Housing of a three-jaw air gripper; 600 a year. Heights run from the wrist face, angles from the port side, in mm.

- Wrist: three M6, or M5 from above, on a 67 circle from 0°; two 5H7 dowels 65 apart, at ±90°.
- Jaws 19.92 wide, 17.45 high, slide radially at 60°, 180°, 300°.
- Plate at 45.7: six M6 on a 59 circle from 30°; three M5 on a 46.4 circle from 0°.
- Wedge: flats 14.95 from the axis at 0°, 120°, 240°, above 28.6.
- Its 11.95 rod needs a 12×14×6 bush and 11.5×2 O-ring.
- Piston: 50.8 bore; top rises from 13.3 to 22.1; its 21 wide well stops at 17.7.
- Cap 55.45 across, from 2.7 to 6.3, on a 57.4×1.1 ring.
- Two #10-32 side ports, with M3 base feeds 31.6 out, 8.5 either side.
- Two 4 mm magnetic switches.
- 6.9 bar; under 0.35 kg.

Low mass and sliding jaws together point to aluminium 7075-T6, hard anodised. The body is turned from bar, then milled and drilled. All bores are finished in one chucking, so rod and piston share an axis, and the cylinder is honed after anodising.

At 76 mm across, 1.5 mm remains outside the M6 wrist threads. Slots of 20 × 17.5 mm guide the jaws, and flats 15 mm from the axis guide the wedge.

A 5.7 mm roof separates slots and cylinder. The bush's housing hangs from it and stops the piston at 17.7 mm. The bush sits 0.3 mm further in, so it is not struck.

The lower air hole opens in the cone below the bore and the upper one at a flare under the roof, outside the seal's run. The cap's ring has a groove 0.9 mm deep. The switches slide into two grooves along the side; one plate-screw thread comes within 0.8 mm of them, so its mouth is only deburred.

The part in build123d (millimetres):

```python
"""Body."""

import math
from build123d import *

BORE = 50.8
JAWS, JAW_STROKE = 3, 5.1
THIRDS = [360 * k // JAWS for k in range(JAWS)]
SLOPE = 30  # of the wedge, from the axis; greased, the jaws close with 1670 N at friction 0.1 and 1340 N at 0.17
SIN, COS, TAN = (f(math.radians(SLOPE)) for f in (math.sin, math.cos, math.tan))
STROKE = round(JAW_STROKE / TAN, 1)
BODY_D, BODY_H = 76, 45.7
BASE_CHAMFER, LEAD_IN, EDGE = 0.5, 0.3, 0.2
JAW_ANGLE = 60  # first jaw slot, from the ports
SLOT_W, SLOT_H = 20, 17.5
FLOOR = BODY_H - SLOT_H
GUIDE_R = 15  # to the three flats between the slots, on which the wedge's head runs
POCKET_W, POCKET_R = 9.8, 33.8  # side pockets for the 8.5 heads of ISO 4762 M5 screws; radius to the middle of the round end
MOUNT_R, MOUNT_DRILL, MOUNT_DEPTH = 33.5, 5.1, 12  # robot face: 3 x M6 on a 67 circle, drilled through for M5
LOCATE_R, LOCATE_D, LOCATE_DEPTH = 32.5, 5, 8  # robot face: two ISO 8734 dowels in 5 H7
SCREW_R = 29.5
SCREW_DEPTH = 13.5
SCREW_SINK = 0.1  # their threads are only deburred, since one of them lies close to the switch slots
SCREWS, SCREW_ANGLE = 2 * JAWS, 30
PUSHER_R, PUSHER_DEPTH = 23.2, 8  # M5 threads under the plate's holes, for a part pusher
MOUTH_D, SEAT_Z = 55.6, 6.3  # the cap's bore, and the cap's inner face when it lies on the ring
CAP_FLOAT = 0.2  # the cap can be pushed in so far, to wind the ring in; the air holds it out
SHOULDER_Z = 6.1  # a 45 degree cone begins here, and stops the cap; the lower orifice opens in it, 0.4 outside the passing piston seal
MOUTH_LEAD, MOUTH_FLARE = 0.5, 0.3  # leads the cap seal into the mouth and out of the ring's groove
RING_Z = 1.6
RING_T = 1.1
RING_OD = 57.4
RING_GROOVE_W = RING_T + CAP_FLOAT
RING_GROOVE_TOP = RING_Z + RING_GROOVE_W
BORE_LEAD, LEAD_ANGLE = 1.1, 25  # leads the piston seal from the shoulder's cone into the bore
LEAD_D = BORE + 2 * BORE_LEAD * math.tan(math.radians(LEAD_ANGLE))
LEAD_Z = SHOULDER_Z + (MOUTH_D - LEAD_D) / 2
BORE_END_D, BORE_END_W = 51.6, 1.8  # the bore flares under the roof, for the hone and for the air from the upper orifice
ROD_HOLE = 12.4
ROD_MOUTH = 0.3
ROD_GROOVE_D, ROD_GROOVE_W, ROD_LIP = 15.35, 2.5, 0.85  # with a lip above and below it
ROD_SEAL_Z = FLOOR - ROD_LIP - ROD_GROOVE_W / 2
BUSH_D = 14
BUSH_L = 6
BUSH_LEAD = 0.6
BUSH_TOP = FLOOR - ROD_GROOVE_W - 2 * ROD_LIP
BUSH_Z = BUSH_TOP - BUSH_L
BUSH_ROOM = 0.3  # the seat is so much deeper than the bush, so that the longest bush sold stays clear of the piston
HOUSING_D, HOUSING_Z = 20, BUSH_Z - BUSH_ROOM  # the bush's housing hangs from the roof, and stops the piston when the jaws are open
PORT_Y, PORT_OPEN_Z, PORT_CLOSE_Z = 8.5, 7.1, 21
PORTS = [(-PORT_Y, PORT_OPEN_Z), (PORT_Y, PORT_CLOSE_Z)]
SPOT_D, SPOT_X = 10.6, 35.8
PORT_D = 4.826
PORT_DRILL = 4
PORT_THREAD, PORT_DEPTH = 5, 6.3
ORIFICE_D, ORIFICE_SPOT, ORIFICE_END = 1.3, 1.9, 13
FEED_X, FEED_THREAD, FEED_SHORT = 31.6, 4.2, 1  # M3 base ports; their drills stop short of the side ports' axes
SWITCH_Y, SWITCH_R, SWITCH_D = (-20.4, -14.6), 34.7, 4.2  # C-slots for 4 mm round magnetic switches
SWITCHES = [(math.sqrt(SWITCH_R**2 - y**2), y) for y in SWITCH_Y]
SWITCH_NECK, SWITCH_MOUTH = 3.6, 5
SWITCH_LIP, ENTRY_LIP = 3.1, 1.5  # from a slot's axis to the floor of its mouth, below and in the entry
ENTRY_Z = 25.5  # above this the slots are open to their full width
DISH = 2.1
PISTON_Z = SEAT_Z - DISH
PISTON_T = 6.5
HUB_UNDER = 2.6
PISTON_H = HUB_UNDER + PISTON_T
END_GAP = 0.4  # of the piston to the roof, and of the wedge to floor and plate, at the ends of the stroke
ROOF = PISTON_Z + PISTON_H + STROKE + END_GAP
TAPS = {3: (2.5, 0.5), 4: (3.3, 0.7), 5: (4.2, 0.8), 6: (5, 1)}
POINT = 0.5 / math.tan(math.radians(70))  # length of a 140 degree drill point, for each mm of diameter
RUN_OUT = 3  # pitches that a blind hole is drilled past its thread
SINK = 0.5  # chamfer of tapped and reamed mouths
REAM_STOCK, REAM_SHORT = 0.2, 0.7  # the drill before a reamer or a grinding point is smaller and goes deeper


def drilled(size, thread):
    """Depth of the tap drill's full diameter under a thread of that length."""
    return thread + RUN_OUT * TAPS[size][1]


def pilot(size):
    return round(size - REAM_STOCK, 1)


def feed_depth(port_z):
    return port_z - FEED_SHORT - POINT * TAPS[3][0]


def hole(d, depth, sink=0.0, drill=None, drill_depth=None, point=POINT):
    """Cutter down from z = 0: a chamfered mouth, d to depth, perhaps a smaller drill beyond, and the drill's point."""
    outline = [(0, 0), (d / 2 + sink, 0), (d / 2, -sink)] if sink else [(0, 0), (d / 2, 0)]
    outline.append((d / 2, -depth))
    if drill:
        outline += [(drill / 2, -depth), (drill / 2, -drill_depth)]
    outline.append((0, outline[-1][1] - point * (drill or d)))
    return Solid.revolve(Face(Wire.make_polygon([(r, 0, z) for r, z in outline])), 360, Axis.Z)


def tapped(size, thread, sink=SINK):
    return hole(size, thread, sink, TAPS[size][0], drilled(size, thread))


def dowel_hole(size, depth, press=0.0):
    return hole(size - press, depth, SINK, pilot(size), depth + REAM_SHORT)


LOW = (Align.CENTER, Align.CENTER, Align.MIN)
ORIFICE_MOUTH = PORT_DEPTH + POINT * (PORT_DRILL - ORIFICE_SPOT)  # under the spot face

r, mouth, bore, rod = BODY_D / 2, MOUTH_D / 2, BORE / 2, ROD_HOLE / 2
seal_low, seal_high = ROD_SEAL_Z - ROD_GROOVE_W / 2, ROD_SEAL_Z + ROD_GROOVE_W / 2
with BuildPart() as body:
    with BuildSketch(Plane.XZ):
        Polygon(
            (mouth + MOUTH_FLARE, 0), (r - BASE_CHAMFER, 0), (r, BASE_CHAMFER), (r, BODY_H - EDGE), (r - EDGE, BODY_H),
            (rod + ROD_MOUTH, BODY_H), (rod + ROD_MOUTH, FLOOR), (rod, FLOOR - ROD_MOUTH),
            (rod, seal_high), (ROD_GROOVE_D / 2, seal_high), (ROD_GROOVE_D / 2, seal_low), (rod, seal_low),
            (rod, BUSH_TOP), (BUSH_D / 2, BUSH_TOP), (BUSH_D / 2, HOUSING_Z + BUSH_LEAD), (BUSH_D / 2 + EDGE, HOUSING_Z),
            (HOUSING_D / 2, HOUSING_Z), (HOUSING_D / 2, ROOF), (BORE_END_D / 2, ROOF), (BORE_END_D / 2, ROOF - BORE_END_W / 2),
            (bore, ROOF - BORE_END_W), (bore, LEAD_Z + BORE_LEAD), (LEAD_D / 2, LEAD_Z),
            (mouth, SHOULDER_Z), (mouth, RING_GROOVE_TOP + MOUTH_LEAD), (mouth + MOUTH_FLARE, RING_GROOVE_TOP), (RING_OD / 2, RING_GROOVE_TOP),
            (RING_OD / 2, RING_Z), (mouth, RING_Z), (mouth, MOUTH_LEAD), align=None)
    revolve(axis=Axis.Z)

    with BuildSketch(Plane.XY.offset(FLOOR)):  # jaw slots, the wedge's guide and side pockets
        RegularPolygon(GUIDE_R, JAWS, major_radius=False, rotation=JAW_ANGLE)
        with PolarLocations(r, JAWS, JAW_ANGLE):
            Rectangle(2 * r, SLOT_W)
        with PolarLocations(POCKET_R + POCKET_W / 2, JAWS):
            SlotCenterToCenter(POCKET_W, POCKET_W)
    extrude(amount=SLOT_H, mode=Mode.SUBTRACT)
    for way in THIRDS:  # lead-in for the jaws along the slots' top edges
        with BuildSketch(Plane.YZ.rotated((0, 0, JAW_ANGLE + way))):
            with Locations((0, BODY_H)):
                Trapezoid(SLOT_W + 2 * LEAD_IN, 2 * LEAD_IN, 45, rotation=180, align=(Align.CENTER, Align.MIN))
        extrude(amount=r, mode=Mode.SUBTRACT)
    with BuildSketch(Plane.XY.offset(BODY_H)):  # and for the wedge
        RegularPolygon(GUIDE_R + LEAD_IN, JAWS, major_radius=False, rotation=JAW_ANGLE)
    extrude(amount=-LEAD_IN, taper=45, mode=Mode.SUBTRACT)
    with Locations((0, 0, BODY_H)):
        with PolarLocations(SCREW_R, SCREWS, SCREW_ANGLE):
            add(tapped(6, SCREW_DEPTH, SCREW_SINK), mode=Mode.SUBTRACT)
        with PolarLocations(PUSHER_R, JAWS):
            add(tapped(5, PUSHER_DEPTH), mode=Mode.SUBTRACT)

    with PolarLocations(MOUNT_R, JAWS):  # robot face
        add(hole(6, MOUNT_DEPTH, SINK, MOUNT_DRILL, FLOOR), rotation=(180, 0, 0), mode=Mode.SUBTRACT)
        with Locations((0, 0, FLOOR)):
            add(hole(MOUNT_DRILL, SINK, EDGE), mode=Mode.SUBTRACT)
    with PolarLocations(LOCATE_R, 2, 90):
        add(dowel_hole(LOCATE_D, LOCATE_DEPTH), rotation=(180, 0, 0), mode=Mode.SUBTRACT)

    for y, z in PORTS:  # spot face, thread, orifice, and the feed from the base
        with Locations(Plane.YZ.offset(SPOT_X).location * Pos(y, z)):
            Cylinder(SPOT_D / 2, r - SPOT_X, align=LOW, mode=Mode.SUBTRACT)
            add(hole(PORT_D, PORT_THREAD, LEAD_IN, PORT_DRILL, PORT_DEPTH), mode=Mode.SUBTRACT)
            with Locations((0, 0, -ORIFICE_MOUTH)):
                add(hole(ORIFICE_D, ORIFICE_END - ORIFICE_MOUTH, (ORIFICE_SPOT - ORIFICE_D) / 2), mode=Mode.SUBTRACT)
        with Locations((FEED_X, y)):
            add(hole(3, FEED_THREAD, SINK, TAPS[3][0], feed_depth(z)), rotation=(180, 0, 0), mode=Mode.SUBTRACT)

    for x, y in SWITCHES:
        with Locations((x, y)):
            add(hole(SWITCH_D, BODY_H, LEAD_IN), rotation=(180, 0, 0), mode=Mode.SUBTRACT)
        for floor, width in ((0, SWITCH_NECK), (SWITCH_LIP, SWITCH_MOUTH)):
            with Locations((x + floor, y)):
                Box(r, width, BODY_H, align=(Align.MIN, Align.CENTER, Align.MIN), mode=Mode.SUBTRACT)
        for floor, width in ((0, SWITCH_D), (ENTRY_LIP, SWITCH_MOUTH)):
            with BuildSketch(Plane.YZ.offset(x + floor)):
                with Locations((y, BODY_H)):
                    SlotCenterToCenter(2 * (BODY_H - ENTRY_Z), width, rotation=90)
            extrude(amount=r, mode=Mode.SUBTRACT)

result = body.part
```
